A gas strut pushes on each side of a hinged hood, and this piece joins the strut's upper eye to the hood's upright. Left and right should use the same piece; 200 a year.

Datum: the upright's rear face, its inner edge, and the height of the eye. The upright is aluminium, 25 mm wide, with two M4 threads 17.5 mm from the inner edge, 18 mm above and below the eye. The eye's axis runs across the hood, 14 mm behind the rear face. Its middle is 18 mm from the inner edge, and it is 7.8 mm thick and 12 across. It turns on a shoulder screw with a 6 x 8 mm shoulder and an M5 thread 9.5 mm long, put in from outside.

The strut, 12 mm thick, hangs down along the upright when the hood is shut. Allow 150 N along it. Stay within the upright's width.

The piece turns a fixing on the upright's rear face into a seat at right angles to it. I mill it in one piece from 6061 and anodise it.

A base 18.5 mm wide, 50 high and 5 thick lies on the upright. From it a block 10 mm thick and 16 high stands up to 21 mm. Its seat is 4 mm inboard of the eye's middle, so the 8 mm shoulder leaves the eye 0.2 mm of play. The 10 mm take the whole M5 thread.

The strut passes right over the lower M4 screw, with only 3 mm between it and the base. Both screws are countersunk, since either can be the lower one. The shape is symmetrical about the eye's height, so turned over it fits the other side. 150 N acts 9 mm above the base: 1,350 N mm on 10 × 16² / 6 = 427 mm³ is about 3 MPa. The threads set the sizes, not the load.

CAD program (build123d, mm):

```python
"""Strut lug."""

from functools import cache
from build123d import *

RIGHT = (1, 0, 0)
REAR = (0, 1, 0)
CLEAR = {2: 2.4, 2.5: 2.9, 3: 3.4, 4: 4.5, 5: 5.5, 6: 6.6, 8: 9, 10: 11}
HOOD_X = 492
HOOD_Y = -6
STILE_W = 25
STILE_D = 28
STILE_X = HOOD_X - STILE_W
STRUT_X = 485
STRUT_Y = 36


def block(x0, x1, y0, y1, z0, z1, mode=Mode.ADD):
    """A box between two corners."""
    with Locations(((x0 + x1) / 2, (y0 + y1) / 2, (z0 + z1) / 2)):
        Box(abs(x1 - x0), abs(y1 - y0), abs(z1 - z0), mode=mode)


def facing(point, way):
    """The place at point whose z axis points the given way."""
    z, x = Vector(way).normalized(), Vector(REAR if abs(way[0]) > 0.9 else RIGHT)
    return Location(Plane(point, x_dir=x - z * x.dot(z), z_dir=z))


def drill(d, depth, way, *points, sink=0):
    """Holes from the points of a face that looks the given way; sink: countersunk for that size of ISO 10642 screw."""
    with Locations(*[facing(p, way) for p in points]):
        Cylinder(d / 2, depth, align=(Align.CENTER, Align.CENTER, Align.MAX), mode=Mode.SUBTRACT)
        if sink:
            Cone(d / 2, 1.12 * sink, 1.12 * sink - d / 2, align=(Align.CENTER, Align.CENTER, Align.MAX), mode=Mode.SUBTRACT)


@cache
def make_strut_lug():
    """x = 0 is the face that the strut's screw seats on, y = 0 lies on the stile."""
    reach = STRUT_Y - HOOD_Y - STILE_D
    with BuildPart() as lug:
        block(-10, 8.5, 0, 5, -25, 25)
        block(-10, 0, 5, reach + 7, -8, 8)
        drill(5, 10, RIGHT, (0, reach, 0))
        drill(CLEAR[4], 5, REAR, *[(STILE_X + 17.5 - STRUT_X + 4, 5, z) for z in (-18, 18)], sink=4)
    return lug.part


result = make_strut_lug()
```
